This part closes a robot joint's motor room and carries the motor shaft's rear bearing, the brake's fixed side and the circuit board's posts. Take z = 0 on the housing's end face, a 2.2 mm wall round a 60 mm bore with four 5.5 mm ribs (60°, 120°, 180°, 300°) that reach out to 81 mm across: the 20 × 32 × 7 mm bearing starts at z = −1.5, a 0.6 mm wave washer behind it pushes with 90 N, and the brake turns from z = 7.5. At radius 37 mm come three M3 studs (60°, 180°, 300°), a 2 mm housing pin (120°), three 4.04 mm post feet (30°, 164°, 240°), and at 88° a bracket's M3 screw between two 2 mm pins, 4 mm to each side. A 3.44 mm catch pin slides at radius 24, 88°, its top guided in the solenoid that the bracket holds, and takes an estimated 560 N sideways. Wires up to 6.3 mm wide rise at 0°, radius 37.5, and at 270°, from radius 27.5 outward; their plugs, up to 12.1 mm wide, must pass the plate too. Yearly need: 8,000.

The shaft must run true to the housing, so the bearing seat and the pilot that enters the housing are turned on one axis. The pilot is 59.97 mm across and 1.5 mm long. 6061-T6 is strong enough and light.

The bearing is 7 mm deep but the flange only 3 mm thick, so a thin hub rises round the bearing. A 1 mm lip at its top holds the wave washer. The hub ends at z = 7.1, 0.4 mm short of the brake.

Inside the pilot the plate is 4.5 mm thick, and the catch pin's 3.5 mm hole uses all of it: 560 ÷ (3.5 × 4.5) = 36 MPa on average.

The 2 mm pins are pressed into 1.98 mm holes, and the posts into 4 mm ones. Screws and studs get 3.4 mm, since the pilot and pins do the locating. Two notches, 13 mm wide and open at the rim, pass the wires and their plugs.

CAD program (FreeCAD, mm):

```python
"""Large rear plate. The brief's z = 0, the housing's end face, is at z = 10.5 here; z points toward the brake in both."""

import math
import FreeCAD as App
import Part
from FreeCAD import Vector

LEAD = 0.5  # lead-in chamfer
PILOT_PLAY = 0.015  # a side, off the pilots
KEY_PIN_D = 2
DOWEL_PRESS = 0.02
BOSS_ANGLES = (60, 180, 300)  # ribs, standoffs and cap screws, from the side port
PLATE_PIN_ANGLE = 120
WINDING_GAP = 1
WAVE_GAP = 0.6  # fitted height of the bearing's wave washer, 1.5 free
BRAKE_FOOT_D = 3.5
BRACKET_PIN_Y = 4
NOTCH_WIDTH, NOTCH_CORNER = 13, 3  # in the rear plate
POST_ANGLES = (30, 240, 164)
POST_PILOT_D = 4
BRAKE_ANGLE, MOTOR_PLUG_ANGLE = 88, 270  # from the side port
CLEARANCE = {2.5: 2.9, 3: 3.4, 4: 4.5, 5: 5.5, 6: 6.6}


class Size:
    """One size of joint. Its z is the motor axis, with the output below and the cap above; the side port opens toward +x."""

    def __init__(self, boss_r, gear_back, seal_width, bearing_r, bearing_width, stator_r, stator_length, plate, pin_r):
        self.boss_r, self.bearing_r, self.stator_r, self.plate, self.pin_r = boss_r, bearing_r, stator_r, plate, pin_r
        # the stack along the motor axis
        self.front_bearing = gear_back + seal_width + 0.5
        self.stator_low = self.front_bearing + bearing_width + WINDING_GAP
        self.stator_high = self.stator_low + stator_length
        self.rear_bearing = self.stator_high + WINDING_GAP
        self.deck = self.rear_bearing + 1.5
        self.deck_r = self.boss_r + 3.6
        self.plate_top = self.deck + self.plate
        self.brake_spring = self.rear_bearing + bearing_width
        self.hub_top = self.brake_spring + WAVE_GAP + 1
        self.lead_r = self.stator_r - 2.5


LARGE = Size(boss_r=37, gear_back=-29.5, seal_width=4, bearing_r=16, bearing_width=7,
             stator_r=30, stator_length=25, plate=3, pin_r=24)


def polar(r, angle, z=0):
    return Vector(r * math.cos(math.radians(angle)), r * math.sin(math.radians(angle)), z)


def turned(outside, inside):
    """A turned piece; both profiles run from its low end to its high end."""
    points = [Vector(r, 0, z) for r, z in outside + inside[::-1]]
    face = Part.Face(Part.makePolygon(points + points[:1]))
    return face.revolve(Vector(0, 0, 0), Vector(0, 0, 1), 360)


def through(d, depth, places):
    """Drills for through holes with their mouths at the places, going toward -z; they run 1 mm past both ends."""
    return [Part.makeCylinder(d / 2, depth + 2, place + Vector(0, 0, 1), Vector(0, 0, -1)) for place in places]


def from_above(r, angles, z):
    return [polar(r, angle, z) for angle in angles]


def rear_plate_profile(s):
    pilot, rim, hub, lip = s.stator_r - PILOT_PLAY, s.deck_r - 0.3, s.bearing_r + 1.25, s.bearing_r - 2
    outside = [(pilot - LEAD, s.rear_bearing), (pilot, s.rear_bearing + LEAD), (pilot, s.deck), (rim, s.deck), (rim, s.plate_top), (hub, s.plate_top), (hub, s.hub_top)]
    inside = [(s.bearing_r + 0.3, s.rear_bearing), (s.bearing_r, s.rear_bearing + 0.3), (s.bearing_r, s.hub_top - 1), (lip, s.hub_top - 1), (lip, s.hub_top)]
    return outside, inside


def rear_plate_notches(s):
    """Angle, inner radius and width of the notches for the bus wires and the motor's leads."""
    return (0, s.boss_r - 4, NOTCH_WIDTH), (MOTOR_PLUG_ANGLE, s.lead_r - 2, NOTCH_WIDTH)


def notch_blocks(notches, corner, low, high):
    """Radial notches, open outward."""
    blocks = []
    for angle, inner, width in notches:
        block = Part.makeBox(30, width, high - low, Vector(inner, -width / 2, low))
        upright = [e for e in block.Edges if e.BoundBox.ZLength > (high - low) / 2]
        block = block.makeFillet(corner, upright)
        blocks.append(block.rotated(Vector(0, 0, 0), Vector(0, 0, 1), angle))
    return blocks


def bracket_fixings(s, z, angle=BRAKE_ANGLE):
    """The place of the brake bracket's screw, and those of its two pins."""
    turn = App.Rotation(Vector(0, 0, 1), angle)
    screw, *pins = (turn.multVec(Vector(s.boss_r, y, z)) for y in (0, -BRACKET_PIN_Y, BRACKET_PIN_Y))
    return screw, pins


s = LARGE

screw, pins = bracket_fixings(s, s.plate_top)
part = turned(*rear_plate_profile(s))
tools = through(CLEARANCE[3], s.plate, [*from_above(s.boss_r, BOSS_ANGLES, s.plate_top), screw])
tools += through(KEY_PIN_D - DOWEL_PRESS, s.plate, [*from_above(s.boss_r, [PLATE_PIN_ANGLE], s.plate_top), *pins])
tools += through(POST_PILOT_D, s.plate, from_above(s.boss_r, POST_ANGLES, s.plate_top))
tools += through(BRAKE_FOOT_D, s.plate + 2, from_above(s.pin_r, [BRAKE_ANGLE], s.plate_top))
tools += notch_blocks(rear_plate_notches(s), NOTCH_CORNER, s.rear_bearing - 1, s.plate_top + 1)
for tool in tools:
    part = part.cut(tool)

result = part.removeSplitter()
Part.show(result)
```
